Each wheel drive of a greenhouse vehicle bolts to a carrier at the foot of a leg. This carrier is the part to design. Datum: the wheel axis, with heights measured upward.

- **Drive:** a round flange of 148 mm, with eight M8 threads on a 134 mm circle, the first 22.5 degrees from level. A boss of 69.7 mm stands 12 mm beyond the flange's seat and centres the drive.
- **Leg:** 50 mm square steel tube. Its foot is 95 mm above the axis, and one face lies against the carrier. A 40 mm square beam is welded to one side of the leg, from 100 to 140 mm above the axis and 5 mm clear of the carrier.
- **Rib:** 6 mm steel, under the leg's foot and down both sides of the drive, to points 93 mm either side and 22 mm above the axis. It shares the load.
- **Load:** 530 N m tilting the wheel in or out.
- **Room:** at most 130 mm below the axis. Plants brush past the free side.
- **Quantity:** 240 a year.

Tilting bends the carrier out of its plane between drive and leg. An 8 mm plate, about 230 mm wide at the leg's foot, would see 216 MPa if all of its width worked. The narrow leg gathers the load, so I use S355 and rely on the rib to spread it.

The outline follows the neighbours. Below the axis it is a half circle of 105 mm radius, which leaves 33 mm of steel outside the bolt holes. Above, it widens to 240 mm, so the rib's ends have room for welds. It runs up to 190 mm, which gives 95 mm of weld along one side of the leg. On the other side the beam is in the way, which leaves 50 mm above it; the 5 mm below it is too short to weld.

The top corners are cut off and rounded to 20 mm, so that plants slide past. A 70 mm hole centres the boss, and the bolt holes are 9 mm. Everything is cut in one laser pass. The drive's seat is masked when the frame is coated.

The part in FreeCAD (millimetres):

```python
"""Wheel plate."""

import math
import FreeCAD as App
import Part
from FreeCAD import Vector

PLATE_T, PLATE_R, PLATE_TOP, PLATE_HALF, PLATE_CHAMFER = 8, 105, 190, 120, 45
PILOT_D = 70
DRIVE_PCD = 134
CLEAR = {3: 3.4, 4: 4.5, 5: 5.5, 6: 6.6, 8: 9, 10: 11, 12: 13}


def circle_of(pcd, count, first=0):
    return [(pcd / 2 * math.cos(a), pcd / 2 * math.sin(a)) for a in (math.radians(first + 360 * k / count) for k in range(count))]


DRIVE_BOLTS = circle_of(DRIVE_PCD, 8, 22.5)

shoulder = PLATE_TOP - PLATE_CHAMFER
sides = Part.makePolygon([
    Vector(PLATE_R, 0, 0), Vector(PLATE_HALF, shoulder, 0), Vector(PLATE_HALF - PLATE_CHAMFER, PLATE_TOP, 0),
    Vector(PLATE_CHAMFER - PLATE_HALF, PLATE_TOP, 0), Vector(-PLATE_HALF, shoulder, 0), Vector(-PLATE_R, 0, 0),
])
arc = Part.Arc(Vector(-PLATE_R, 0, 0), Vector(0, -PLATE_R, 0), Vector(PLATE_R, 0, 0)).toShape()
shield = Part.Face(Part.Wire(sides.Edges + [arc]))

plate = shield.extrude(Vector(0, 0, PLATE_T))
corners = [e for e in plate.Edges if abs(e.CenterOfMass.z - PLATE_T / 2) < 0.01 and e.CenterOfMass.y > 1]
plate = plate.makeFillet(20, corners)

holes = [Part.makeCylinder(PILOT_D / 2, PLATE_T + 2, Vector(0, 0, -1))]
holes += [Part.makeCylinder(CLEAR[8] / 2, PLATE_T + 2, Vector(x, y, -1)) for x, y in DRIVE_BOLTS]
plate = plate.cut(holes)

result = plate
Part.show(result)
```
